When a pool robot's pump stops, dirt must not fall back out through the inlet. Please design the one-way closure.

Datum is the centre of the inlet, a level opening 21 mm in x and 120 mm in y. Its rim is flat and reaches x ±15.5 and y ±65. Along one long side stand three pegs, 4.9 mm across and 1.25 mm high, at x 18.5 and y −45, 0 and +45, each on a round boss 6.3 mm across whose top is level with the rim. A strip 8 mm wide is screwed down on the pegs and clamps whatever lies under it.

Water comes up through the opening at 8.5 m³/h, carrying leaves and grit, and should meet little resistance. Above the rim there is free room to swing. The water is chlorinated, up to 35 °C. The closure should cost next to nothing; we use 80,000 a year.

A hinge with a pin would jam on grit, so the closure is a single sheet of rubber that bends. EPDM stands chlorine and warm water. The sheet is 1.5 mm thick; the strip comes down on 1.25 mm pegs and squeezes it by 17%, enough to grip without crushing it.

It overlaps the opening by 4 mm at the free edge and both ends, and stays 1 mm inside the rim there. On the fixed side it runs on under the strip to x 23.2. Three 5 mm holes fit over the pegs.

Water enters at 0.94 m/s, which pushes on the opening's area with about 1.1 N. Lifting the free edge 15 mm takes roughly 0.9 N with a rubber of 5 MPa, so the flow holds it well open.

The shape is flat with straight-through holes, so one stroke of a steel-rule die cuts it from strip, which is cheaper than moulding it.

CAD program (build123d, mm):

```python
"""Inlet flap."""

import math
from build123d import *

CUT = Mode.SUBTRACT
INLET_L = 120
INLET_W = 21
FLAP_T = 1.5
FLAP_HOLE = 5
FLAP_SCREW_X = 18.5
FLAP_SCREW_YS = (-45, 0, 45)


def outline(points, grow=0.0, z=0.0):
    """A sketch through corners (x, y) or (x, y, radius), grown all round, at height z."""
    spots = [Vector(p[0], p[1], z) for p in points]
    hand = math.copysign(1, sum(a.cross(b).Z for a, b in zip(spots, spots[1:] + spots[:1])))
    turns = []
    for k, spot in enumerate(spots):
        a, b = (spot - spots[k - 1]).normalized(), (spots[(k + 1) % len(spots)] - spot).normalized()
        spot = spot + Vector(a.Y + b.Y, -a.X - b.X) * (hand * grow / (1 + a.dot(b)))
        angle = math.atan2(a.cross(b).Z, a.dot(b))
        radius = max(points[k][2] + grow * hand * math.copysign(1, angle), 0.3) if len(points[k]) > 2 else 0
        leg, sag = radius * math.tan(abs(angle) / 2), radius * (1 / math.cos(angle / 2) - 1)
        turns.append([spot - a * leg, spot + (b - a).normalized() * sag, spot + b * leg] if radius else [spot])
    edges = []
    for this, following in zip(turns, turns[1:] + turns[:1]):
        edges += [Edge.make_three_point_arc(*this)] if len(this) > 1 else []
        edges.append(Edge.make_line(this[-1], following[0]))
    return Face(Wire(edges))


def rect(x0, x1, y0, y1, radius=0):
    return [(x, y, radius) if radius else (x, y) for x, y in ((x0, y0), (x1, y0), (x1, y1), (x0, y1))]


def profile(points):
    """A sketch of (radius, z) corners, to be revolved about Z."""
    return Plane.XZ * outline(points)


def feature(solids, on=Plane.XY, mode=Mode.ADD):
    """Adds or cuts solids in the piece being built, on one plane or on several."""
    add([plane.location * solid for plane in (on if isinstance(on, list) else [on]) for solid in solids], mode=mode)


def hole(diameter, start, end, at=((0, 0),), on=Plane.XY, lead=0.0):
    """Feature: a straight pin hole, with a lead-in at its start."""
    r, way = diameter / 2, math.copysign(1, end - start)
    mouth = [(r + lead, start), (r, start + way * lead)] if lead else [(r, start)]
    solid = Solid.revolve(profile([(0, start), *mouth, (r, end), (0, end)]), 360, Axis.Z)
    feature([Pos(*spot) * solid for spot in at], on, CUT)


FLAP = rect(-INLET_W / 2 - 4, FLAP_SCREW_X + 4.7, -INLET_L / 2 - 4, INLET_L / 2 + 4, 2)

with BuildPart() as flap:
    extrude(outline(FLAP), FLAP_T, dir=(0, 0, 1))
    hole(FLAP_HOLE, 0, FLAP_T, [(FLAP_SCREW_X, y) for y in FLAP_SCREW_YS])

result = flap.part
```
